Two welded box columns carry the beam of a laser cutting cell. Each needs three cross plates inside, at 800, 1,650 and 2,480 above the floor, to keep the box square during welding and in service. Inside, the box measures 509.6 by 554.6; its walls are 12.7 thick, and weld beads run up all four inner corners. The front wall goes on last, so your plate can be welded to the other three only. Cables rise through the column, and fitters reach down it with tools: leave a clear way of at least 320 by 360. The load is small. The arm's peak torque about its vertical axis, 2,450 N m, reaches the columns, 4,065 apart, as 600 N each. Indoors, dry. We need 360 a year.

The plate has to hold a shape rather than carry a load, so a flat frame is enough. I cut it by laser from the same 12.7 S235 as the walls, which needs no other stock and welds evenly to them.

The outline fills the box, 509.6 by 554.6, and so serves as the jig that squares the walls. Each corner is cut off by 15 to clear the bead in the seam.

The window is 369.6 by 414.6, which leaves a rim of 70 all round and more than the clear way that cables and tools need. Its corners have a radius of 60: they keep the frame stiff where it would otherwise fold, and no cable wedges in a tight corner. That radius rounds the window only in plan, and the laser leaves its edges sharp enough to cut a cable's sheath or a fitter's hand. They therefore have a chamfer of 0.5 all round, on both faces. The piece weighs about 13 kg, so one person can place it. It is painted with the column after welding.

The part in build123d (millimetres):

```python
"""Column diaphragm."""

from build123d import *

WAYS = {"+X": (1, 0, 0), "-X": (-1, 0, 0), "+Y": (0, 1, 0), "-Y": (0, -1, 0), "+Z": (0, 0, 1), "-Z": (0, 0, -1)}


def at(x=0, y=0, z=0, way="+Z", turn=0):
    """A place whose z points that way; its x is the piece's X (Y, if it points along X), turned by turn."""
    return Location(Plane((x, y, z), (0, 1, 0) if way[1] == "X" else (1, 0, 0), WAYS[way])) * Rot(0, 0, turn)


PLATE = 12.7
PORTAL_D = 580
COLUMN_W = 535
INNER_D = PORTAL_D - 2 * PLATE
INNER_W = COLUMN_W - 2 * PLATE
DIAPHRAGM_RIM, WINDOW_R = 70, 60
EDGE_BREAK = 0.5  # on the window's edges, for cables and hands


def outline(points, place=Location()):
    """A sketch through corners (x, y); a third number rounds that corner, or chamfers it if negative."""
    area = sum(a[0] * b[1] - a[1] * b[0] for a, b in zip(points, [*points[1:], points[0]]))
    with BuildSketch(Plane(place)) as sketch:
        Polygon(*[p[:2] for p in points[:: 1 if area > 0 else -1]], align=None)
        for x, y, *size in points:
            if size and size[0]:
                corner = sketch.vertices().sort_by_distance((x, y, 0))[0]
                fillet(corner, size[0]) if size[0] > 0 else chamfer(corner, -size[0])
    return sketch.sketch


def oblong(x0, x1, y0, y1, corner=0):
    return [(x0, y0, corner), (x1, y0, corner), (x1, y1, corner), (x0, y1, corner)]


def centred(width, height, corner=0):
    return oblong(-width / 2, width / 2, -height / 2, height / 2, corner)


def prism(points, place, height, taper=0, mode=Mode.ADD):
    extrude(outline(points, place), amount=height, taper=taper, mode=mode)


width = INNER_W
depth = INNER_D

with BuildPart() as plate:
    prism(centred(width, depth, -15), at(), PLATE)  # the corners clear the box's seams
    prism(centred(width - 2 * DIAPHRAGM_RIM, depth - 2 * DIAPHRAGM_RIM, WINDOW_R), at(), PLATE, mode=Mode.SUBTRACT)
    chamfer([edge for face in plate.faces().filter_by(Axis.Z) for edge in face.inner_wires()[0].edges()], EDGE_BREAK)  # the window, on both faces

result = plate.part
```
